- Job: keep a gear's ball bearing from climbing up its fixed pin.
- Datum: upper face of the bearing's inner ring, which does not turn.
- The pin is 25 mm thick up to 7.8 above the datum. A fixed cover lies at 8, and a 12 mm end of the pin goes on into it, up to 17.
- The outer ring turns; it begins at 36 mm diameter. The gear's rim turns too, with a 42 mm bore up to 4 above the datum.
- Spur gears, so only slight axial force. Oil splash.
- Must lift off by hand once the cover is away.
- 600 a year.

A loose ring fills the gap, so the pin needs no thread or groove. It is 7.8 mm high: the cover can close fully on its land, and the bearing can rise by 0.2 mm at most.

The outside is 31 mm. That bears on the inner ring alone, 2.5 mm clear of the outer ring and 5.5 mm clear of the gear's rim. The bore of 25.2 slips over the pin without tools, and the wall of 2.9 mm is ample for so little force.

It is turned from C45 bar, parted off, finished at the other end and blackened.

CAD program (CadQuery, mm):

```python
"""Idler spacer. The bearing's upper face, the brief's datum, lies at z = 32; z points up to the cover."""

import cadquery as cq

IDLER_BEARING_WIDTH = 16  # double-row ball bearing 3005
PAD_Z = 450
POCKET_Z = 410
GEAR_Z = 426

start = GEAR_Z + IDLER_BEARING_WIDTH - POCKET_Z
end = PAD_Z - POCKET_Z - 0.2
outside = 31
inside = 25.2
edge = 0.5

result = (
    cq.Workplane("XY", origin=(0, 0, start))
    .circle(outside / 2)
    .circle(inside / 2)
    .extrude(end - start)
    .faces("|Z")
    .edges()
    .chamfer(edge)
)
```
